Four of these hold a robot's round deck 173 mm above its round bottom plate, at the corners of a 280 × 300 mm rectangle, so 4,000 are needed a year. About 40 kg rests on the four, and hard braking adds a sideways force of half that weight. Both plates have 6.6 mm holes, and M6 × 16 button screws come through them, through 5 mm of steel below and 4 mm above; the space is indoors, with some damp from disinfectant.

A plain round spacer does this job. I turn it from 16 mm free-cutting steel bar, faced to 173 mm, because the four lengths decide whether the deck lies flat.

Both ends are tapped M6, 14 mm deep. The screws reach in 11 mm at the bottom and 12 at the top, so they never touch the end of the thread. With a 0.5 mm chamfer, the 16 mm diameter leaves a seat about 4 mm wide round each plate hole.

Braking puts 50 N on each post. Held at both ends, it bends with 50 × 173 / 2 = 4.3 N m, which makes 11 MPa at the drilled end. Strength would allow a thinner bar; the seat is what wants the diameter. Zinc plating is enough for the damp, and the two ends are alike, so the post can't be fitted upside down.

The model, in CadQuery:

```python
"""Post."""

import cadquery as cq

PITCH = {3: 0.5, 4: 0.7, 5: 0.8, 6: 1, 10: 1.5}
PLATE_Z = 75
PLATE_T = 5
DECK_Z = 253
FLOOR = PLATE_Z + PLATE_T
POST_D = 16
POST_L = DECK_Z - FLOOR
TAP_DEPTH = 14


def tapped(size, depth=TAP_DEPTH):
    """A blind tapped hole up from z = 0, with the drill's run-out and point."""
    core, drilled = (size - PITCH[size]) / 2, depth + 3 * PITCH[size]
    return (
        cq.Workplane("XZ")
        .polyline([(0, 0), (size / 2, 0), (size / 2, depth), (core, depth), (core, drilled), (0, drilled + 0.6 * core)])
        .close()
        .revolve(360, (0, 0, 0), (0, 1, 0))
    )


d = POST_D
length = POST_L
size = 6

hole = tapped(size)

result = (
    cq.Workplane("XY")
    .circle(d / 2)
    .extrude(length)
    .edges("%CIRCLE")
    .chamfer(0.5)
    .cut(hole)
    .cut(hole.rotate((0, 0, 0), (1, 0, 0), 180).translate((0, 0, length)))
)
```
